Between a robot's hull side and the bearing housing of its track drive there is a 3 mm gap, and the part in it must hold the gearmotor and line it up with that housing. Everything is measured from the motor's axis. On the hull side, the motor offers a 7 mm boss, 2.5 mm long, and two M3 threads 17 mm apart. On the outer side, the housing has a spigot 25.97 mm across and 0.8 mm long, hollow to 23.2 mm.

Three M3 screws pass through the housing into the hull, 16.5 mm from the axis and 120° apart, one straight above it. The hull's belly is 15 mm below the axis. The motor stalls at 0.63 N m, in damp and dust. Yearly need: 40.

If motor and bearings don't share one axis, the shaft is bent at every turn, so centring comes first. The boss fits a bore of 7.02 mm and the spigot a recess of 26 mm, 1 mm deep. Both are turned in one grip, which puts them on the same centre. The screws have 3.4 mm holes and only clamp.

The rest is flat work: 3 mm aluminium 6061-T6, laser-cut and tumbled. It fills the gap exactly, and unlike plastic it doesn't creep under the screws. The stall torque comes to 630 / 16.5 / 3 = 13 N a screw, so strength is no concern.

The recess leaves 2 mm under the heads of the motor's screws, which stand up into the housing's hollow. The outline is a circle of 14.5 mm radius, which stays above the belly, with three lobes of 3.7 mm radius round the outer screws.

The part in FreeCAD (millimetres):

```python
"""Motor plate."""

import math
import FreeCAD as App
import Part
from FreeCAD import Vector

M3_CLEAR = 3.4
MOTOR_SCREWS = 17
MOUNT_T, MOUNT_R, MOUNT_BOLT_R, MOUNT_LOBE_R, MOUNT_ANGLES = 3, 14.5, 16.5, 3.7, (90, 210, 330)
BOSS_BORE = 7.02
PILOT_D = 26
PILOT_DEEP = 1


def polar(radius, degrees):
    return Vector(radius * math.cos(math.radians(degrees)), radius * math.sin(math.radians(degrees)), 0)


MOUNT_BOLTS = [polar(MOUNT_BOLT_R, a) for a in MOUNT_ANGLES]
MOUNT_LEAN = math.degrees(math.acos((MOUNT_R - MOUNT_LOBE_R) / MOUNT_BOLT_R))  # from a lobe's middle to its flanks' tangent points


def mount_outline():
    """Three lobes round the motor."""
    edges = []
    for angle, bolt in zip(MOUNT_ANGLES, MOUNT_BOLTS):
        start, end = angle - MOUNT_LEAN, angle + MOUNT_LEAN
        lobe = [bolt + polar(MOUNT_LOBE_R, a) for a in (start, angle, end)]
        edges += [
            Part.LineSegment(polar(MOUNT_R, start), lobe[0]).toShape(),
            Part.Arc(*lobe).toShape(),
            Part.LineSegment(lobe[2], polar(MOUNT_R, end)).toShape(),
            Part.Arc(polar(MOUNT_R, end), polar(MOUNT_R, angle + 60), polar(MOUNT_R, start + 120)).toShape(),
        ]
    return Part.Face(Part.Wire(edges))


plate = mount_outline().extrude(Vector(0, 0, MOUNT_T))

holes = [Part.makeCylinder(M3_CLEAR / 2, MOUNT_T + 2, bolt - Vector(0, 0, 1)) for bolt in MOUNT_BOLTS]
holes.append(Part.makeCylinder(BOSS_BORE / 2, MOUNT_T + 2, Vector(0, 0, -1)))
holes.append(Part.makeCylinder(PILOT_D / 2, PILOT_DEEP + 1, Vector(0, 0, MOUNT_T - PILOT_DEEP)))
for x in (-MOTOR_SCREWS / 2, MOTOR_SCREWS / 2):
    holes.append(Part.makeCylinder(M3_CLEAR / 2, MOUNT_T + 2, Vector(x, 0, -1)))

for hole in holes:
    plate = plate.cut(hole)

result = plate
Part.show(result)
```
